Closes the gear side of a waterproof servo and carries it on its mounts; 5,000 a year. Millimetres from the plan's middle, z from the base, X toward the output.

- Case: land 38.9×18.7, shoulder z 27.4, with a 0.8 cord ring; corner pads z 29.4; M2×10 screws (±17.9, ±7.8), each with a 2×0.5 sealing ring under its head.
- Mounts: rails at z 28, 4.5 rubber mounts on 49.5×10.
- Output axis (10, 0): wheel 17.7 across to z 34; 2 mm pin at radius 6.5 to z 35.5, swinging ±90° about +X, stopped within 10° more at 600 N; bearing 10 across, z 36.1 to 38.6; then shaft 5.9 with a 1 mm cord ring; horn from z 41.
- Post 2 at (-1.54, 1.2), tip z 37.4, 440 N; wheel 15.8 across, z 34.4 to 35.9.
- Post 1.5 at (-10.68, 1.6), same tip; gear 15.1 across to z 31, 9.5 to 34.2, 3.8 to 36.2.

The posts' tips and the output bearing all locate in this cover, so their seats are cut from below in one set-up, which holds the gear centres. The 2 mm post has 0.9 mm of full contact in its seat: 440 N there is about 240 MPa, which calls for 7075-T6. The cover is milled and anodised, with its seats masked.

The rebate's corners bear on the case's pads. That fixes the joint gap at 0.6 mm and squeezes the 0.8 mm cord by a quarter. Above the bearing a 7.6 mm bore squeezes the shaft's ring by 15%.

The stop pin swings in a sector of 7.8 mm radius, whose ends stop it at 96.5 degrees each way. A boss over the centre post limits the rise of its gears to 0.1 mm.

The ears are 2.5 mm thick and 54.4 mm over all, and their holes open to the ends so that the rubber mounts slide in.

The model, in CadQuery:

```python
"""Top cover."""

import cadquery as cq
from math import cos, pi, radians, sin, sqrt

LENGTH, WIDTH, HEIGHT, CORNER_R = 40.7, 20.5, 38.5, 1.5
LAND_L, LAND_W, LAND_R = 38.9, 18.7, 1.3            # the case's land, which its ring hugs
REBATE_PLAY = 0.05                                  # a side
JOINT_GAP = 0.6
CASE_TOP = 27.4
PAD_TOP = 29.4
EDGE, BLEND, LEAD_IN = 0.15, 0.2, 0.3
SCREW_X, SCREW_Y = 17.9, 7.8
SCREW_HOLE = 2.2
NOTCH = 4.5
NOTCH_R = 2
GLAND_D = 3.2
GLAND_H = 0.4
SCREWS = [(sx * SCREW_X, sy * SCREW_Y) for sx in (-1, 1) for sy in (-1, 1)]
POST_CENTRES = 9.15
OUT_CENTRES = 11.6
OUT_X = 10
CENTRE_Y = 1.2
END_Y = 1.6
CENTRE_X = OUT_X - sqrt(OUT_CENTRES ** 2 - CENTRE_Y ** 2)
END_X = CENTRE_X - sqrt(POST_CENTRES ** 2 - (END_Y - CENTRE_Y) ** 2)
OUT = (OUT_X, 0)
CENTRE = (CENTRE_X, CENTRE_Y)
END = (END_X, END_Y)
CENTRE_POST_HOLE, END_POST_HOLE = 2.03, 1.53
REAM_PILOT, REAM_ROOM = 1.6, 0.5                    # drilled beyond the centre post's reamed seats
WHEEL_3_Z, WHEEL_3_T = 34.4, 1.5
PINION_2_TOP = 36.2
BEARING_OD = 10
BEARING_W = 2.5
BEARING_PLAY = 0.02
COLLAR_TOP = 36.1
PIN_R = 6.5
RIM = CASE_TOP + JOINT_GAP
EAR_L, EAR_W, EAR_T, EAR_R = 54.4, 19, 2.5, 1.5
MOUNT_L, MOUNT_W, MOUNT_D, MOUNT_SLOT = 49.5, 10, 4.5, 2.6          # standard-size servo mounting pattern
TOP_NOTCH_Z, TOP_EDGE = 35.4, 0.5
CROWN_D, CROWN_TOP = 13, 40.5
GEAR_ROOM_X0, GEAR_ROOM_X1, GEAR_ROOM_R0, GEAR_ROOM_R1 = -18.45, 19.15, 7.75, 9.15
GEAR_ROOM_TOP, DRUM_ROOM_TOP, CEILING = 34.25, 34.5, 36.6
WHEEL_3_ROOM_R, DRUM_ROOM_R, PINION_2_ROOM_R = 8.1, 5.1, 2.6
END_PLAY, THRUST_D = 0.1, 4.5                       # the cover leaves each stack of gears this much to rise
THRUST_Z, PINION_2_ROOF, SEAT_TOP = WHEEL_3_Z + WHEEL_3_T + END_PLAY, PINION_2_TOP + END_PLAY, COLLAR_TOP + BEARING_W + END_PLAY
TRACK_W, TRACK_ANGLE, TRACK_TOP = 2.6, 94, 35.8
POST_HOLE_TOP, SEAT_MOUTH = 37.5, 11
SEAL_BORE, SEAL_TOP, SHAFT_HOLE = 7.6, 39.9, 6.2    # squeezes the shaft ring by 15%
COVER_SEATS = [(CENTRE, CENTRE_POST_HOLE, THRUST_Z, POST_HOLE_TOP, LEAD_IN), (END, END_POST_HOLE, PINION_2_ROOF, POST_HOLE_TOP, BLEND),
               (OUT, BEARING_OD + BEARING_PLAY, TRACK_TOP, SEAT_TOP, LEAD_IN), (OUT, SEAL_BORE, SEAT_TOP, SEAL_TOP, BLEND)]


def level(z, x=0, y=0):
    return cq.Workplane("XY", origin=(x, y, z))


def rounded_block(length, width, height, r):
    return level(RIM).box(length, width, height, centered=(True, True, False)).edges("|Z").fillet(r)


def notches():
    """The four corner notches that take the screw heads."""
    return (
        level(TOP_NOTCH_Z)
        .rarray(LENGTH, WIDTH, 2, 2)
        .rect(2 * NOTCH, 2 * NOTCH)
        .extrude(HEIGHT)
        .edges("|Z")
        .fillet(NOTCH_R)
    )


def rebate():
    return rounded_block(LAND_L + 2 * REBATE_PLAY, LAND_W + 2 * REBATE_PLAY, PAD_TOP - RIM, LAND_R + REBATE_PLAY)


def gear_room():
    return (
        level(RIM, GEAR_ROOM_X0)
        .box(GEAR_ROOM_X1 - GEAR_ROOM_X0, LAND_W, GEAR_ROOM_TOP - RIM, centered=(False, True, False))
        .edges("|Z and <X")
        .fillet(GEAR_ROOM_R0)
        .edges("|Z and >X")
        .fillet(GEAR_ROOM_R1)
    )


def ears():
    holes = level(RIM).rarray(MOUNT_L, MOUNT_W, 2, 2).circle(MOUNT_D / 2).extrude(EAR_T)
    slots = level(RIM).rarray(EAR_L, MOUNT_W, 2, 2).rect(EAR_L - MOUNT_L, MOUNT_SLOT).extrude(EAR_T)
    return rounded_block(EAR_L, EAR_W, EAR_T, EAR_R).cut(holes).cut(slots)


def stop_track():
    """The sector in which the stop pin swings; its two ends are the hard stops."""
    a, r = radians(TRACK_ANGLE), TRACK_W / 2
    pin_x, pin_y = PIN_R * cos(a), PIN_R * sin(a)
    # The rounded end of the track, from its outer wall to its stop
    (x0, y0), (x1, y1), (x2, y2) = [(pin_x + r * cos(a + t), pin_y + r * sin(a + t)) for t in (0, pi / 4, pi / 2)]
    return (
        level(RIM, *OUT)
        .moveTo(-r / sin(a), 0)
        .lineTo(x2, -y2)
        .threePointArc((x1, -y1), (x0, -y0))
        .threePointArc((PIN_R + r, 0), (x0, y0))
        .threePointArc((x1, y1), (x2, y2))
        .close()
        .extrude(TRACK_TOP - RIM)
    )


crown = (
    level(HEIGHT, *OUT)
    .circle(CROWN_D / 2)
    .extrude(CROWN_TOP - HEIGHT)
    .faces(">Z")
    .edges()
    .chamfer(TOP_EDGE)
)
cover = (
    rounded_block(LENGTH, WIDTH, HEIGHT - RIM, CORNER_R)
    .faces(">Z")
    .edges()
    .chamfer(TOP_EDGE)
    .union(crown)
    .union(ears())
    .cut(notches())
)
cover = (
    cover.copyWorkplane(level(TOP_NOTCH_Z))
    .pushPoints(SCREWS)
    .cboreHole(SCREW_HOLE, GLAND_D, GLAND_H)
)

# The rebate's corners bear on the case's pads
cover = cover.cut(rebate())
mouth = cover.faces("<Z").val().innerWires()[0]
cover = cover.newObject(mouth.Edges()).chamfer(EDGE)

cover = (
    cover.cut(gear_room())
    .cut(stop_track())
    .cut(level(RIM, *OUT).circle(SEAT_MOUTH / 2).extrude(TRACK_TOP - RIM))
)

# Rooms for the third wheel, the drum and the second pinion, with a thrust boss and the posts' seats
cover = (
    cover.cut(level(0, *CENTRE).circle(WHEEL_3_ROOM_R).extrude(CEILING))
    .cut(level(0, *END).circle(DRUM_ROOM_R).extrude(DRUM_ROOM_TOP))
    .cut(level(0, *END).circle(PINION_2_ROOM_R).extrude(PINION_2_ROOF))
    .union(level(THRUST_Z, *CENTRE).circle(THRUST_D / 2).extrude(CEILING - THRUST_Z))
)

# Then the seat of the upper MR106 bearing, and the shaft ring's gland, whose lead-in also clears the inner ring
for axis, d, face, top, lead_in in COVER_SEATS:
    from_below = cq.Plane(origin=(*axis, face), xDir=(1, 0, 0), normal=(0, 0, -1))
    cover = cover.copyWorkplane(cq.Workplane(from_below)).cskHole(d, d + 2 * lead_in, 90, top - face)

cover = (
    cover.cut(level(0, *CENTRE).circle(REAM_PILOT / 2).extrude(POST_HOLE_TOP + REAM_ROOM))
    .cut(level(0, *OUT).circle(SHAFT_HOLE / 2).extrude(CROWN_TOP))
)

result = cover
```
